Lay out the control panel that closes the front of a generator's electrical box. 3,000 a year, in rain.

Datum: the panel's centre, x right and y up as the user sees it. The box is 270 mm wide, with 422 mm between roof and floor, and has holes for 4.2 mm tapping screws at x = ±125, y = 0 and ±172.

It carries:
- a 63 A socket (100 mm square flange, 78 mm barrel) and a 32 A socket (80 and 72 mm), both screwed on from the front;
- a breaker mounted from behind, with a 57 × 36 mm nose;
- a selector, a key switch and a voltage lamp, each for a 22 mm hole;
- an M6 earth stud;
- two 92 mm fans behind it, each with a louvred rain cover of the same size on the panel's front, blowing on an inverter that lies behind x = ±112, y = -200 to -10.

The panel goes in from the front, past a bend in the frame tube: inner radius 42.5 mm about (98, -170).

The inverter fixes the lower half: the fans sit side by side at x = ±50, y = -105, over its middle. Their 69 × 83 mm inlets leave a 31 mm web between them. The sockets go above, at y = 70, with 23 mm between their flanges. Breaker, selector and key form the top row, where plugs and cables don't hang over them, with the lamp just below the key.

The plate is 268 × 418.5 mm, a little under the box on every side. Its lower right corner would strike the frame's bend on the way in, so 24 mm is cut off it.

I use 2 mm DC01. The sockets' tapping screws cut their threads in the panel itself, in 3.2 mm holes, and thinner sheet would give them less to hold. Barrel holes have 0.5 mm of play all round, and the 22 mm devices get 22.4 mm.

Everything is flat and laser cut in one go, so no hole needs a tool of its own. Powder coat follows. It would insulate the panel from its earth stud, so a serrated washer goes under the stud's nut and cuts through to the steel.

The model, in CadQuery:

```python
"""Panel."""

import cadquery as cq

TUBE = 25
SILL_Z = 115
RAIL_Z = 552
REAR_H = RAIL_Z - SILL_Z - TUBE / 2
SWITCH_W = 270
PANEL_T, PANEL_SCREWS = 2, (250, 172)
SOCKETS = {63: ((-55, 70), 100, 78), 32: ((58, 70), 80, 72)}  # place, flange, barrel
BREAKER_AT = (-60, 165)
BREAKER_NOSE = (57, 36)
BREAKER_SCREWS = (38, 52.4)
EARTH_AT = (95, 10)
SELECTOR_AT, KEY_AT, METER_AT = (22, 170), (84, 175), (84, 135)
INVERTER_UP = -105
INLET = (69, 83)
AXIAL_FAN_HOLES = 82.5
AXIAL_FANS = [(-50, INVERTER_UP), (50, INVERTER_UP)]


def grid(dx, dy):
    """The four corners of a hole pattern."""
    return [(sx * dx / 2, sy * dy / 2) for sx in (-1, 1) for sy in (-1, 1)]


def pair(pitch):
    return [(-pitch / 2, 0), (pitch / 2, 0)]


def panel_screws():
    return [(x, k * PANEL_SCREWS[1]) for x, _ in pair(PANEL_SCREWS[0]) for k in (-1, 0, 1)]


def socket_screws(amps):
    (u, v), flange, _ = SOCKETS[amps]
    return [(u + x, v + y) for x, y in grid(flange - 20, flange - 20)]


def flange_screws():
    return socket_screws(63) + socket_screws(32)


def breaker_screws():
    return [(BREAKER_AT[0] + x, BREAKER_AT[1] + y) for x, y in grid(*BREAKER_SCREWS)]


def axial_fan_screws():
    return [(u + x, v + y) for u, v in AXIAL_FANS for x, y in grid(AXIAL_FAN_HOLES, AXIAL_FAN_HOLES)]


x, y = SWITCH_W / 2 - 1, REAR_H / 2 - 3
p = (
    cq.Workplane("XY")
    .polyline([(-x, -y), (x - 24, -y), (x, 24 - y), (x, y), (-x, y)])  # one corner is cut for the hoop's bend
    .close()
    .extrude(-PANEL_T)
    .edges("|Z")
    .fillet(4)
)

for point, _, barrel in SOCKETS.values():
    p = p.pushPoints([point]).hole(barrel + 1)

breaker_opening = (
    cq.Workplane("XY")
    .center(*BREAKER_AT)
    .rect(BREAKER_NOSE[0] + 1.5, BREAKER_NOSE[1] + 1.5)
    .extrude(-PANEL_T)
    .edges("|Z")
    .fillet(1)
)
# the fans' inlets, behind their rain covers
inlets = (
    cq.Workplane("XY")
    .pushPoints(AXIAL_FANS)
    .rect(*INLET)
    .extrude(-PANEL_T)
    .edges("|Z")
    .fillet(4)
)
p = p.cut(breaker_opening).cut(inlets)

for d, places in ((22.4, [SELECTOR_AT, KEY_AT, METER_AT]), (6.6, [EARTH_AT]), (4.8, panel_screws()), (5.3, axial_fan_screws()),
                  (3.2, flange_screws()), (3.5, breaker_screws())):
    p = p.pushPoints(places).hole(d)

result = p
```
